A 24 V solenoid coil is wound on a former that insulates it from the steel round it. Distances run along the axis from the steel washer at one end.

- A second steel ring closes the other end at 63.4 mm.
- The solenoid's tube, 32 mm across, passes through with at least 0.3 mm of play.
- Winding: 1660 turns in 17 layers, of wire 0.6 mm over its enamel, under 0.2 mm of tape.
- The can is 58 mm inside. On the terminal carrier's side it has a notch 26.5 mm wide, which runs from the washer's end to 27.4 mm. Molten plastic must flow between can and coil.
- A terminal carrier stands on this part, 29.5 mm from the axis. It has two sockets, 2 mm across and 3.5 deep, 19.6 apart and 1.8 mm from the washer.
- Both wire ends leave on that side, 8.1 mm either side of the middle.
- An earth strip, 6.3 mm wide, crosses the middle 28.4 mm from the axis.
- The winding reaches about 120 °C, an estimate still to be tested.
- 100,000 a year.

Copper needs the room, so the plastic is kept thin. PA6-GF30 insulates, stays stiff in a hot coil and can be moulded with pegs and slots in place.

- **Barrel:** 35 mm outside. Up to the tape that leaves 10.3 mm, and 17 x 0.6 = 10.2 mm where wires cross squarely.
- **Bore:** 32.3 mm in the middle, widening to 33 at both ends, so a core can be drawn from each.
- **Cheeks:** 56 mm across, which leaves 1 mm inside the can for the melt and clears the earth strip. Their inner faces slope by 1 mm, so the mould halves release. The far cheek is only 1 mm thick at its rim. The near one is 3 mm, because it carries the terminals.
- **Carrier seat:** two ledges with 1.9 mm pegs. The 12.8 mm between them lets the earth strip through.
- **Lead slots:** 1 mm wide. One runs down to the barrel, so the first turn's wire climbs out without rubbing on the layers above. The other reaches only the top layers. As 17 is odd, the last layer ends at the far cheek, and the wire must come back along the winding, under the tape. Where wires cross squarely only 0.1 mm is left for it. Where the layers nest they stand 0.6 + 16 x 0.52 = 8.9 mm high, which leaves 1.4 mm, so the 0.6 mm wire has to be laid there.

The part in build123d (millimetres):

```python
"""Bobbin."""

from functools import cache
from math import radians, tan
from build123d import *

LEAD_IN = 0.3
PLAY = 0.05
CAN_L = 73.5
CAN_T, COIL_BORE = 2.5, 32.3
SEAL_GAP = 1.6  # from the can's rim to the steel washer
FLUX_T = 4
FLUX_RING_T = 2
BOBBIN_Z = SEAL_GAP + FLUX_T
BOBBIN_L = CAN_L - CAN_T - FLUX_RING_T - BOBBIN_Z
BOBBIN_D, BARREL_D, MOULD_DRAFT = 56, 35, 0.6
LEAD_CHEEK_T, CHEEK_T, CHEEK_SLOPE = 3, 1, 1
WINDING_D = BOBBIN_D - 0.4  # under a wrap of glass tape
WINDING_ROOM = [(WINDING_D, LEAD_CHEEK_T), (BARREL_D, LEAD_CHEEK_T + CHEEK_SLOPE),
                (BARREL_D, BOBBIN_L - CHEEK_T - CHEEK_SLOPE), (WINDING_D, BOBBIN_L - CHEEK_T)]
LEAD_W = 1
LEAD_T = 0.8
START_Y = 15
FINISH_Y = 23
LEDGE_FROM = 6.4
PEG_PITCH = 19.6
PEG_D = 2
PEG_H = 3
PEG_Z = 1.8
LUG_D = 4
BASE_TOP = 41.5
BLADE_PITCH = 18
BLADE_T = 0.8
TAIL_END = -12
LEDGE_Y, LEAD_X = BASE_TOP + TAIL_END, (BLADE_PITCH - BLADE_T - LEAD_W) / 2
UPRIGHT = (Align.CENTER, Align.CENTER, Align.MIN)


def lean(height, angle):
    return height * tan(radians(angle))


def turned(*profile, mode=Mode.ADD):
    """Revolves a closed profile of (diameter, z) about the z axis."""
    revolve(Face(Wire.make_polygon([(d / 2, 0, z) for d, z in profile])), Axis.Z, mode=mode)


def rod(d, z0, z1, mode=Mode.ADD):
    with Locations((0, 0, z0)):
        Cylinder(d / 2, z1 - z0, align=UPRIGHT, mode=mode)


def bored(d, z0, z1):
    rod(d, z0, z1, Mode.SUBTRACT)


@cache
def lead_slots():
    with BuildPart() as slots:
        for x, low in ((LEAD_X, START_Y), (-LEAD_X, FINISH_Y)):
            with BuildSketch(Plane.XZ.offset(-low)), Locations((x, LEAD_CHEEK_T - LEAD_T)):
                Rectangle(LEAD_W, LEAD_T + CHEEK_SLOPE, align=(Align.CENTER, Align.MIN))
            extrude(amount=low - LEDGE_Y, taper=-MOULD_DRAFT)
        bored(BARREL_D, 0, BOBBIN_L)
    return slots.part


mouth = COIL_BORE + lean(BOBBIN_L, MOULD_DRAFT)
with BuildPart() as bobbin:
    turned((COIL_BORE, BOBBIN_L / 2), (mouth, 0), (BOBBIN_D, 0), (BOBBIN_D, LEAD_CHEEK_T), *WINDING_ROOM,
           (BOBBIN_D, BOBBIN_L - CHEEK_T), (BOBBIN_D, BOBBIN_L), (mouth, BOBBIN_L))
    with BuildSketch():
        with Locations((LEDGE_FROM, FINISH_Y)):
            Rectangle((PEG_PITCH + LUG_D) / 2 - LEDGE_FROM, LEDGE_Y - FINISH_Y, align=Align.MIN)
        mirror(about=Plane.YZ)
    extrude(amount=LEAD_CHEEK_T)
    with BuildSketch(Plane.XZ.offset(-LEDGE_Y)), Locations((0, PEG_Z)), GridLocations(PEG_PITCH, 0, 2, 1):
        Circle(PEG_D / 2 - PLAY)
    extrude(amount=-PEG_H)
    chamfer(bobbin.edges().group_by(Axis.Y)[-1], LEAD_IN)
    add(lead_slots(), mode=Mode.SUBTRACT)

result = bobbin.part
```
